This wall closes the rear of a tracked firefighting robot's hull, between side walls 712 apart, from the floor to a roof 344 above it. Measured from the floor's top on the centre line, two water inlets of 87.9 diameter pass through at 257 to each side, 174 up. Two lamps are held by M8 bolts at 130 to each side, 274 up, and their leads pass in 10 mm boots 17 lower. A battery switch with a 22 mm neck sits at 274 on the centre line, and an M18 cock at 114. Two towing eyes, 90 high, stand on its outside at 157.5 to each side, centred 54 up, and each pulls rearward with 3 kN. It lives outdoors and gets wet; 60 are needed a year.

The towing eyes decide the thickness. If I count only on the floor's edge for support, 3 kN at 54 gives 162 N m. With 150 of width working in a 6 mm plate, that is 180 MPa, about half of what S355 bears. The side walls and the rest of the plate help as well.

Everything else is holes, so it is one flat laser-cut blank with no bends and no tooling. It is 712 wide and fills the gap between the walls, ready for fillet welds. At 339 high it stays 5 under the roof. The inlet holes are 91.9, which leaves 2 all round for the welded pipework's scatter. The lamp bolts get 9, the boots 11, the switch 22.5 and the cock 18.5. Powder coat goes on after welding.

CAD program (CadQuery, mm):

```python
"""Rear wall. x = 0 is the centre line, and y is the height over the ground: the floor's top, from which the brief measures, is y = 266."""

import cadquery as cq

LEFT, RIGHT = SIDES = (1, -1)
CLEAR = {3: 3.4, 4: 4.5, 5: 5.5, 6: 6.6, 8: 9, 10: 11, 12: 13.5, 16: 17.5, 20: 22}  # ISO 273 clearance holes
HULL_X = 362
WALL_T = 6
FLOOR_T = 8
BELLY_Z = 258
REAR_Z = 610
INSIDE_X, FLOOR_Z = HULL_X - WALL_T, BELLY_Z + FLOOR_T
TAIL_LAMP_X = 130
TAIL_LAMP_Z = 540
TAIL_LEAD = 17
ISOLATOR_Z = 540
PORT = 18
ELBOW_R = 152
TEE_C = 105
MAIN_Z = 440
INLET_X = TEE_C + ELBOW_R
INLET_THREAD = 87.9
BLEED_Z = 380


def make_rear_wall():
    height = REAR_Z - 5 - FLOOR_Z
    return (
        cq.Workplane("XY")
        .center(0, FLOOR_Z)
        .rect(2 * INSIDE_X, height, centered=(True, False))
        .extrude(WALL_T)
        .faces(">Z")
        .workplane(origin=(0, 0, WALL_T))
        .pushPoints([(side * INLET_X, MAIN_Z) for side in SIDES])
        .hole(INLET_THREAD + 4)
        .pushPoints([(side * TAIL_LAMP_X, TAIL_LAMP_Z) for side in SIDES])
        .hole(CLEAR[8])
        .pushPoints([(side * TAIL_LAMP_X, TAIL_LAMP_Z - TAIL_LEAD) for side in SIDES])
        .hole(11)
        .pushPoints([(0, ISOLATOR_Z)])
        .hole(22.5)
        .pushPoints([(0, BLEED_Z)])
        .hole(PORT + 0.5)
    )


result = make_rear_wall()
```
